- Keeps a lithium battery in place on an indoor robot that crosses 30 mm cable covers.
- Battery: 150 × 72 × 56 mm and 1.05 kg, in a soft sleeve that must not be cut or dented.
- Datum: middle of the tray face on which it lies; x along its 150 mm length.
- The floor under the 2 mm tray has M4 threads at (±91, ±11), reached from above.
- A self-adhesive foam pad, 40 mm wide and 6 mm thick, goes between battery and strap. It holds well when squeezed by a third.
- The tray's lips hold the battery along y.
- Bumps reach three times its weight, about 31 N.
- The deck lies 100 mm above the datum.
- 300 a year; the battery is changed in service.

The strap must press lightly all over and come off with a hex key. A hat-shaped strip does both: laser-cut from 2 mm 5052-H32, which bends without cracking, and bent four times.

Its inside height is 60 mm. With a 56 mm battery, that squeezes the 6 mm pad to 4 mm, so the grip is set by the shape and not by how hard someone tightens the screws. The inside width is 151 mm, which leaves 0.5 mm at each end of the battery. No pad lies there, and sharp laser-cut edges could cut the soft sleeve in a bump or when the battery is changed. So the strip's whole outline is deburred and rounded to 0.5 mm on both faces, while it is still flat. The screw holes are only deburred, which keeps the full seat under the M4 heads.

The strip is 40 mm wide, like the pad. That also leaves room for two M4 screws 22 mm apart in each foot. The feet reach out to 100 mm, and the screws at 91 mm stand well clear of the bends. A 31 N bump is little for four screws.

The part in CadQuery (millimetres):

```python
"""Battery strap."""

import cadquery as cq

CLEAR = {3: 3.4, 4: 4.5, 5: 5.5, 6: 6.6}
BATTERY = (150, 72, 56)
TRAY_T = 2
STRAP_W = 40
STRAP_FOOT = 100
PAD_T = 6
EDGE_R = 0.5  # sharp edges could cut the battery's soft sleeve
STRAP_SCREWS = [(x, y) for x in (-91, 91) for y in (-11, 11)]


def symmetric(half):
    """These points, then their mirror images across x = 0 in reverse order."""
    return [*half, *[(-x, y) for x, y in reversed(half)]]


def bends(body, heights):
    """The bend lines of the strap at these heights, without the ends of its feet."""
    return body.edges("|Y").filter(
        lambda e: abs(e.Center().x) < STRAP_FOOT - 1
        and any(abs(e.Center().z - z) < 0.01 for z in heights)
    )


STRAP_RISE = BATTERY[2] + PAD_T * 2 / 3  # the pad is squeezed by a third
STRAP_IN = (BATTERY[0] + 1) / 2
STRAP_TOP = symmetric([
    (-STRAP_FOOT, TRAY_T),
    (-STRAP_IN - TRAY_T, TRAY_T),
    (-STRAP_IN - TRAY_T, STRAP_RISE + TRAY_T),
])
STRAP_UNDER = symmetric([(-STRAP_FOOT, 0), (-STRAP_IN, 0), (-STRAP_IN, STRAP_RISE)])

strap = (
    cq.Workplane("XZ", origin=(0, STRAP_W / 2, 0))
    .polyline([*STRAP_TOP, *reversed(STRAP_UNDER)])
    .close()
    .extrude(STRAP_W)
)
strap = bends(strap, (TRAY_T, STRAP_RISE)).fillet(TRAY_T)  # inside the bends
strap = bends(strap, (0, STRAP_RISE + TRAY_T)).fillet(2 * TRAY_T)  # outside the bends

strap = (
    strap.edges()
    .filter(lambda e: abs(e.Center().y) > 1 or abs(e.Center().x) > STRAP_FOOT - 1)
    .fillet(EDGE_R)  # the whole outline, without the bend lines
)
strap = (
    strap.copyWorkplane(cq.Workplane("XY", origin=(0, 0, TRAY_T)))
    .pushPoints(STRAP_SCREWS)
    .hole(CLEAR[4])
)

result = strap
```
